Heights are from the top of the neighbouring first wheel; mm.

- Job: takes the drive from a 14-tooth pinion and passes it to a second pinion fixed in this wheel. Ratio 46:14.
- Driving pinion: module 0.3, 20 degrees, shift +0.3, axis 9.0 away, teeth from 0 to 2.0.
- A fixed tower, 7.0 diameter at most, stands on this wheel's axis up to 4.05, with a thrust washer on it up to 4.25.
- Own pinion: serrated seat 4.93 diameter, foot at 4.3, shoulder at 6.3.
- On the driving pinion's axis there also turn a 6.75 diameter gear from 2.3 to 6.95 and a 13.8 diameter wheel above that.
- Torque 0.164 N m when holding, about 1,560 rpm, greased.
- Make 5,000 a year.

The driving teeth lie low beside the tower, while the wheel's own pinion sits on top of it. The wheel is therefore a hat: a toothed brim, a sleeve round the tower and a crown that grips the pinion.

The brim is 1.3 mm thick and starts 0.45 mm above the first wheel, which leaves 0.55 mm under the gear that overlaps it. The sleeve is 9.2 mm outside and 7.6 mm inside, at least 0.3 mm clear of the tower all round.

The crown is 1.8 mm thick with a 4.9 mm bore, 0.03 mm under the serrated seat. Its underside is 0.2 mm above the pinion's foot, so the pinion and not the wheel runs on the washer.

At 0.164 N m the teeth carry 24 N, and the contact pressure is about 1,140 MPa. Heat-treated 42CrMo4 begins to yield near 1,500. It is turned from bar in two chuckings, then hobbed.

The part in FreeCAD (millimetres):

```python
"""Second wheel. A hat: its toothed brim hangs low round the tower.

z = 0 is the brim's underside, 0.45 above the top of the first wheel. TOWER_TOP, WHEEL_2_Z and GEAR_2_Z
are heights from the servo's underside, where the top of the first wheel is at 25.15.
"""

import math

import FreeCAD as App
import Part
from FreeCAD import Vector

EDGE = 0.1  # edge break of small turned pieces
FLOAT = 0.05


class Gear:
    def __init__(self, module, teeth, shift=0, angle=20, backlash=0.01, addendum=1):
        self.module = module
        self.teeth = teeth
        self.shift = shift
        self.angle = angle
        self.backlash = backlash
        self.addendum = addendum

    @property
    def pitch_r(self):
        return self.module * self.teeth / 2

    @property
    def tip_d(self):
        return self.module * (self.teeth + 2 * (self.addendum + self.shift))

    @property
    def root_d(self):
        return self.module * (self.teeth - 2.5 + 2 * self.shift)


WHEEL_2 = Gear(0.3, 46, -0.3, backlash=0.02)
TOWER_TOP = 29.2
SHIM = (2.1, 3.5, 0.2)  # a bronze thrust washer under each gear
WHEEL_2_Z, WHEEL_2_T, HAT_D, HAT_BORE, HAT_T, WHEEL_2_BORE = 25.6, 1.3, 9.2, 7.6, 2, 4.9
HAT_CHAMFER = 1.2
GEAR_2_Z = TOWER_TOP + SHIM[2] + FLOAT


def on_circle(r, angle):
    return Vector(r * math.cos(angle), r * math.sin(angle), 0)


def teeth(gear):
    """Involute teeth, the first on +X."""
    pitch_r, angle = gear.pitch_r, math.radians(gear.angle)
    base_r, root_r, tip_r = pitch_r * math.cos(angle), gear.root_d / 2, gear.tip_d / 2
    thick = gear.module * (math.pi / 2 + 2 * gear.shift * math.tan(angle)) - gear.backlash

    def half(r):
        a = math.acos(min(base_r / r, 1))
        return thick / (2 * pitch_r) + math.tan(angle) - angle - math.tan(a) + a

    start = base_r if base_r > root_r + 0.05 else root_r
    flank, step = (start, (start + tip_r) / 2, tip_r), 2 * math.pi / gear.teeth
    edges = []
    for k in range(gear.teeth):
        a = k * step
        if start > root_r:
            edges.append(Part.makeLine(on_circle(root_r, a - half(start)), on_circle(start, a - half(start))))
        edges.append(Part.Arc(*(on_circle(r, a - half(r)) for r in flank)).toShape())
        edges.append(Part.Arc(*(on_circle(tip_r, a + side * half(tip_r)) for side in (-1, 0, 1))).toShape())
        edges.append(Part.Arc(*(on_circle(r, a + half(r)) for r in reversed(flank))).toShape())
        if start > root_r:
            edges.append(Part.makeLine(on_circle(start, a + half(start)), on_circle(root_r, a + half(start))))
        edges.append(Part.Arc(on_circle(root_r, a + half(start)), on_circle(root_r, a + step / 2), on_circle(root_r, a + step - half(start))).toShape())
    return Part.Face(Part.Wire(edges))


roof = GEAR_2_Z - WHEEL_2_Z
top = roof + HAT_T

brim = teeth(WHEEL_2).extrude(Vector(0, 0, WHEEL_2_T))
hat = Part.makeCylinder(HAT_D / 2, top)
hat = hat.makeChamfer(HAT_CHAMFER, [e for e in hat.Edges if e.CenterOfMass.z > top - 0.001])

hollow = Part.makeCylinder(HAT_BORE / 2, roof + 0.2)
bore = Part.makeCylinder(WHEEL_2_BORE / 2, top)
bore_edge = Part.makeCone(WHEEL_2_BORE / 2, WHEEL_2_BORE / 2 + EDGE, EDGE, Vector(0, 0, top - EDGE))

result = brim.fuse(hat).cut(hollow).cut(bore).cut(bore_edge).removeSplitter()
Part.show(result)
```
